- Holds a cooling fan upright on an electronics shelf, behind a door's vents.
- Datum: shelf top, and the upright plane of the fan's back face. The fan stands on the vent side of that plane, its middle 82 mm above the shelf.
- Fan: 120 mm square, 25 mm thick, 0.15 kg, 114 mm air bore, four M4 screws on a 105 mm square. A wire guard goes on each side of the assembly, under the same screws.
- The shelf ends 5 mm past the plane on the vent side. It has M4 threads 19 mm behind the plane, 40 mm either side of the middle.
- Constant light vibration, dry air; 60 a year.

One bend is enough: an upright plate for the fan and a foot on the shelf. The foot points away from the vents, because on their side only 5 mm of shelf is left. It is 30 mm deep and takes two M4 screws.

The upright is 128 mm wide and 146 mm high, so it frames the fan with 4 mm to spare at the sides and top. Its opening is 114 mm, the same as the fan's bore, so it throttles nothing and still leaves 7 mm of sheet at each side.

I use 2 mm steel, laser-cut, folded with a 2 mm inside radius and zinc-plated. The fan and its guards weigh little over 0.2 kg, so ribs or side flanges would add work for nothing.

The model, in build123d:

```python
"""Fan bracket."""

import math
from collections import namedtuple
from build123d import *

BRACKET_T = 2
FAN = 120
FAN_PITCH = 105
FAN_Z = 82
FAN_FEET = 80
PITCH = {3: 0.5, 4: 0.7, 5: 0.8, 6: 1, 8: 1.25, 20: 1.5}
CLEAR = {3: 3.4, 4: 4.5, 5: 5.5, 6: 6.6, 8: 9}
CUT = Mode.SUBTRACT
FLIP = Rot(180, 0, 0)
Holes = namedtuple("Holes", "places d depth tap blind sink seat ream", defaults=(False, False, 0, None, False))  # each place's z points out of its hole
Bent = namedtuple("Bent", "plane points t r")  # the middle line of a bent sheet, its thickness and inside radius


def frame(origin, x, z):
    return Location(Plane(origin, x_dir=x, z_dir=z))


def on_grid(dx, dy, z, x=0, y=0, down=False):
    return [Pos(x + u, y + v, z) * (FLIP if down else Pos()) for u in sorted({-dx / 2, dx / 2}) for v in sorted({-dy / 2, dy / 2})]


def seen_from(place, places):
    return [place * p for p in places]


def drill(patterns):
    """Cuts hole patterns from the part in hand. A blind hole ends in the drill's point, three pitches under its thread."""
    for h in patterns:
        mouth = [(h.d / 2, 0.5)]
        if h.sink:
            mouth = [(h.sink / 2 + 0.5, 0.5), (h.d / 2, (h.d - h.sink) / 2)]
        if h.seat:
            mouth = [(h.seat[0] / 2, 0.5), (h.seat[0] / 2, -h.seat[1]), (h.d / 2, -h.seat[1])]
        core, under = (h.d - PITCH[h.d], 3 * PITCH[h.d]) if h.tap else (h.d - 0.2 * h.ream, 1)
        foot = [(core / 2, -h.depth), (core / 2, -h.depth - under), (0, -h.depth - under - 0.3 * core)] if h.blind else [(0, -h.depth)]
        tool = revolve(half_section([(0, 0.5), *mouth, (h.d / 2, -h.depth), *foot]), Axis.Z, mode=Mode.PRIVATE)
        with Locations(*h.places):
            add(tool, mode=CUT)


def outline(points, plane=Plane.XY):
    """A closed sketch through points. A point with a third number is reached by an arc of that radius, to the right if positive."""
    with BuildSketch(plane) as sketch:
        with BuildLine():
            for a, b in zip(points, [*points[1:], points[0]]):
                if math.dist(a[:2], b[:2]) > 1e-6:
                    RadiusArc(a[:2], b[:2], b[2]) if len(b) > 2 else Line(a[:2], b[:2])
        make_face()
    return sketch.sketch


def half_section(points):
    return outline(points, Plane.XZ)


def bent_section(sheet):
    """The section of a bent sheet: flats, and bends of one thickness."""
    points = [Vector(*p) for p in sheet.points]
    ways = [(b - a).normalized() for a, b in zip(points, points[1:])]
    sides = []
    for side in (1, -1):
        off = [Vector(-w.Y, w.X) * (side * sheet.t / 2) for w in ways]
        run = [(points[0] + off[0], None)]
        for k, (u, v) in enumerate(zip(ways, ways[1:])):
            left = math.copysign(1, u.cross(v).Z)
            reach = (sheet.r + sheet.t / 2) * math.tan(math.radians(u.get_angle(v)) / 2)
            run += [(points[k + 1] - u * reach + off[k], None), (points[k + 1] + v * reach + off[k + 1], -left * (sheet.r + sheet.t * (1 - side * left) / 2))]
        sides.append([*run, (points[-1] + off[-1], None)])
    back = sides[1][::-1]
    loop = sides[0] + [(p, -r if r else None) for (p, _), (_, r) in zip(back, [(None, None), *back])]
    return outline([(p.X, p.Y, r) if r else (p.X, p.Y) for p, r in loop], sheet.plane)


FAN_BRACKET = Bent(Plane.YZ, [(-30, BRACKET_T / 2), (-BRACKET_T / 2, BRACKET_T / 2), (-BRACKET_T / 2, FAN_Z + FAN / 2 + 4)], BRACKET_T, BRACKET_T)
FAN_FACE = frame((0, 0, FAN_Z), (-1, 0, 0), (0, 1, 0))


def fan_feet(z):
    return on_grid(FAN_FEET, 0, z, 0, -19)


with BuildPart() as bracket:
    extrude(bent_section(FAN_BRACKET), FAN / 2 + 4, both=True)
    drill([Holes(seen_from(FAN_FACE, on_grid(FAN_PITCH, FAN_PITCH, 0)), CLEAR[4], BRACKET_T), Holes([FAN_FACE], FAN - 6, BRACKET_T), Holes(fan_feet(BRACKET_T), CLEAR[4], BRACKET_T)])

result = bracket.part
```
